A sprung pin locks each open arm of a folding quadcopter and must leave it no play. Measure everything from the fold axis, along the pin.

The arm's round knuckle has a radius of 11.5 mm. Its notch will be cut to suit your pin, whose tip may rest 7.5 mm from the axis and go 2 mm deeper with wear. The fork's bore is 7 mm as far as 35 mm, then 4.1 mm as far as 44 mm, where a seat stops the paddle when the lock is worn out. A spring, 6.6 mm outside and 5.4 mm inside, pushes from the step at 35 mm and needs 12.5 mm when locked. The finger paddle has a 4 mm hole, begins at 46 mm when locked, is 7 mm thick there, and is held by a 1.5 mm cross pin at 51 mm, parallel to the fold axis. A dowel in the fork guides the paddle and so keeps the pin from turning.

Pulling the pin 4.5 mm must free the arm, and it should stop there. In flight the arm pushes sideways with about 220 N. Dust and frequent use are normal. Quantity: 1,200 a year.

A plain pin needs clearance, and clearance is play. I therefore cut a 7° flat on the tip, 2.3 mm from the pin's axis at its end, to wedge one side of the notch. The angle is shared by two rubbing sides, so it holds from a friction of tan 3.5° = 0.06. Going 2 mm deeper takes up 2 × tan 7° = 0.25 mm of wear.

The flat meets the knuckle over roughly 17 mm², so 220 N gives 13 MPa. Sliding wear matters more than strength: the pin is turned from 420 stainless, hardened and ground.

The 6.97 mm body is 15 mm long and runs in the 7 mm bore. Behind it, a 5 mm guide carries the spring. The guide is 8 mm long, so its shoulder meets the bore's step after 4.5 mm, with the tip 0.5 mm clear of the knuckle. A 3.96 mm stem with a cross hole takes the paddle.

The model, in CadQuery:

```python
"""Lock pin. From its tip along +z, with the wedge's flat toward -y."""

import cadquery as cq

RUN = 0.04
LEAD_IN = 0.3
LOCK_D = 7
LOCK_TIP = 7.5
LOCK_RUN = 0.03
WEDGE_ANGLE, WEDGE_TIP = 7, 2.3  # the flat, and how far it lies from the pin's axis at the tip
LOCK_RESERVE = 2  # the pin can go so much deeper, which takes up 0.25 of scatter and wear
LOCK_BODY_L = 15
LOCK_GUIDE_D = 5
LOCK_GUIDE_L = 8
LOCK_STEM_D = 4
LOCK_LEAD, LOCK_LEAD_L, LOCK_SEAT = 0.4, 0.7, 44
KNOB_HUB_L = 3
KNOB_T = 4
KNOB_S, KNOB_PIN_Z = LOCK_SEAT + LOCK_RESERVE, KNOB_HUB_L + KNOB_T / 2
LOCK_L = KNOB_S + KNOB_HUB_L + KNOB_T - LOCK_TIP
SPRING_PIN_D = 1.5

body, guide, stem, shoulder = (LOCK_D - LOCK_RUN) / 2, LOCK_GUIDE_D / 2, (LOCK_STEM_D - RUN) / 2, LOCK_BODY_L + LOCK_GUIDE_L
pin = (
    cq.Workplane("XZ")
    .polyline([(0, 0), (body - LOCK_LEAD, 0), (body, LOCK_LEAD_L), (body, LOCK_BODY_L), (guide, LOCK_BODY_L), (guide, shoulder), (stem, shoulder), (stem, LOCK_L), (0, LOCK_L)])
    .close()
    .revolve(360, (0, 0), (0, 1))
    .faces(">Z")
    .edges()
    .chamfer(LEAD_IN)
)
wedge = (
    cq.Workplane("XY")
    .box(LOCK_D, LOCK_D, 2 * LOCK_BODY_L)
    .translate((0, -LOCK_D / 2, 0))
    .rotate((0, 0, 0), (1, 0, 0), WEDGE_ANGLE)
    .translate((0, -WEDGE_TIP, 0))
)
spring_pin = (
    cq.Workplane("YZ", origin=(0, 0, KNOB_S + KNOB_PIN_Z - LOCK_TIP))
    .circle(SPRING_PIN_D / 2)
    .extrude(LOCK_D / 2, both=True)
)

result = pin.cut(wedge).cut(spring_pin)
```
